Each blade of a plug needs a sprung contact in its outlet. The same piece, turned half round, serves the second blade. Sizes are in mm from the middle of the outlet's outer face, z up.

- Blade: 6.35 wide along x, 1.5 thick, 16 long, centred at y 6.35.
- Cell: x ±4.35, y 3.8 to 9.6, floor at z -20.5. Grooves at y 4.7 to 5.8 widen it to x ±5.2. Above z -9.7 they start at y 3.8, which leaves room for a flared tip.
- Way out: a slot 3.1 x 1.2 through the floor at (3.5, 5.3). The body ends at z -22.
- A guard over y 4.0 to 5.2 ends at z -6.6 and keeps the contact down.
- Grip: 10 to 15 N on the blade, after any number of pluggings.
- Current: 3.2 A. A 0.75 mm² wire is hooked on and soldered below the body.
- Indoor use; 12,000 a year.

The contact is a U of 0.61 mm strip. One leg stands straight, 9.8 mm wide, with its edges in the cell's grooves. The other leans towards it and leaves 0.6 mm, so a 1.5 mm blade opens the U by 0.9 mm. The estimated force is 13 N, still to be tested.

This bends the 5.6 mm wide spring leg at its foot, 9.8 mm below the blade's contact: 13 x 9.8 / 0.35 mm³ = about 370 MPa. Hard-rolled phosphor bronze stays elastic there. Such strip cracks in tight bends, so the inside radius is 1.25 mm, twice the thickness, and the bends lie across the rolling direction.

Both tips flare to lead the blade in. The solder tail runs down beside the spring leg, where it doesn't hinder it, and stands 5.9 mm out of the body, with a 1.4 mm eye for the wire. Its 1.7 mm² carries 3.2 / 1.7 = 1.9 A/mm².

A progressive die makes it, and tin helps the soldering.

The part in CadQuery (millimetres):

```python
"""Outlet contact. A sprung U that the blade opens by 0.9 against 13 N, with a solder tail beside it.

Here z = 0 is 3 mm below the outlet's outer face.
"""

import math

import cadquery as cq

BLADE_T = 1.5
BLADE_PITCH = 12.7
FACE_Z = 1
FACE_T = 2
POCKET_DEPTH = 17.5
LEAF_T, LEAF_W, LEAF_BEND, JAW_W, JAW_X, TAIL_W, TAIL_L, TAIL_EYE = 0.61, 9.8, 1.25, 5.6, -4.1, 2.8, 10, 1.4
LEAF_Y, LEAF_Z, LEAF_TOP = (BLADE_PITCH - BLADE_T - LEAF_T) / 2, 0.1 - POCKET_DEPTH, FACE_Z + FACE_T - 6.9
LEAF_PATH = [(LEAF_Y - 0.9, LEAF_TOP), (LEAF_Y, LEAF_TOP - 2.2), (LEAF_Y, LEAF_Z),
             (LEAF_Y + 4.25, LEAF_Z + 0.7), (LEAF_Y + 1.1, LEAF_TOP - 3.3), (LEAF_Y + 2.7, LEAF_TOP)]
TAIL_X, TAIL_ROOT = (LEAF_W - TAIL_W) / 2, LEAF_Z + 2.5


def bent(path, thickness, radius, x=0):
    """Section, at x, of a sheet whose middle follows path, with that inside radius."""
    section = cq.Workplane("YZ", origin=(x, 0, 0))
    points = [cq.Vector(*p) for p in path]
    # up the left side of the path, then back along the other side
    for way in (points, points[::-1]):
        runs = [(b - a).normalized() for a, b in zip(way, way[1:])]
        sides = [cq.Vector(0, 0, 1).cross(run) * (thickness / 2) for run in runs]
        start, end = way[0] + sides[0], way[-1] + sides[-1]
        section = section.moveTo(start.x, start.y) if way is points else section.lineTo(start.x, start.y)
        for i, corner in enumerate(way[1:-1]):
            setback = (radius + thickness / 2) * math.tan(runs[i].getAngle(runs[i + 1]) / 2)
            a = corner - runs[i] * setback + sides[i]
            b = corner + runs[i + 1] * setback + sides[i + 1]
            section = section.lineTo(a.x, a.y).tangentArcPoint((b.x, b.y), relative=False)
        section = section.lineTo(end.x, end.y)
    return section.close()


jaw = bent(LEAF_PATH, LEAF_T, LEAF_BEND, JAW_X).extrude(JAW_W)
leaf = bent([*LEAF_PATH[:2], (LEAF_Y, TAIL_ROOT)], LEAF_T, LEAF_BEND).extrude(LEAF_W / 2, both=True)
tail = (
    cq.Workplane("XZ", origin=(0, LEAF_Y, 0))
    .moveTo(TAIL_X, TAIL_ROOT - TAIL_L / 2)
    .rect(TAIL_W, TAIL_L)
    .moveTo(TAIL_X, TAIL_ROOT - TAIL_L + TAIL_EYE)
    .circle(TAIL_EYE / 2)
    .extrude(LEAF_T / 2, both=True)
)
contact = jaw.union(leaf).union(tail)

result = contact
```
